Your part pushes solder wire. It sits on a stepper motor's shaft and a sprung ball bearing presses the wire against it.

All distances run outward from the motor's face. The shaft is 5 mm thick and ends at 24; its flat, 2 mm from the axis, begins at 9. The wire, 1 mm thick as a rule, crosses at 14, with its centre 6 mm from the shaft's axis. The bearing is 16 mm across, 5 wide, centred on the wire, and presses with about 20 N. A lever moves in the space below 5 mm.

The motor gives 0.2 N m in running. Feed speed is 1 to 50 mm/s, forward and back, with no slip on the shaft. Flux dust is normal, and the customer's fitters replace the part themselves. 400 a year.

The wire's line fixes the diameter: 6 mm less half a 1 mm wire gives a radius of 5.5, so 11 mm across. One turn feeds 34.6 mm, and 50 mm/s needs 1.45 turns a second. The motor's 0.2 N m become 36 N at the rim.

I turn it from brass bar, which cuts cleanly, ream the bore to 5 mm and knurl it straight where the solder runs, so the ridges lie across the wire.

The wheel is 13.5 mm long and begins 9.5 mm from the motor's face, so all of it sits on the flatted length. One M3 set screw bears on the flat. It stands 10.2 mm from the inner end, 5.7 beyond the wire. The bearing covers only 2.5 mm to each side, so it never runs over the screw hole. The wall there is 3 mm thick, six turns of thread. A fitter changes the wheel by easing that one screw.

CAD program (CadQuery, mm):

```python
"""Drive wheel. Straight-knurled where the solder runs; a set screw bears on the shaft's flat.
Origin in the middle of the inner end, 9.5 mm from the motor's face, with z outward.
WHEEL_W and WHEEL_SCREW_W count from a plane 1.5 mm outside the motor's face."""

import cadquery as cq

LEAD_IN = 0.5
SHAFT_D = 5
WHEEL_D, WHEEL_W, WHEEL_SCREW_W = 11, (8, 21.5), 18.2
SCREW_D, SCREW_DEPTH = 3, 4

wheel = (
    cq.Workplane("XY")
    .circle(WHEEL_D / 2)
    .extrude(WHEEL_W[1] - WHEEL_W[0])
    .faces("<Z")
    .edges()
    .chamfer(LEAD_IN)
    .faces(">Z")
    .workplane()
    .hole(SHAFT_D)
)

set_screw = (
    cq.Workplane("XZ", origin=(0, WHEEL_D / 2, WHEEL_SCREW_W - WHEEL_W[0]))
    .circle(SCREW_D / 2)
    .extrude(SCREW_DEPTH)
)

result = wheel.cut(set_screw)
```
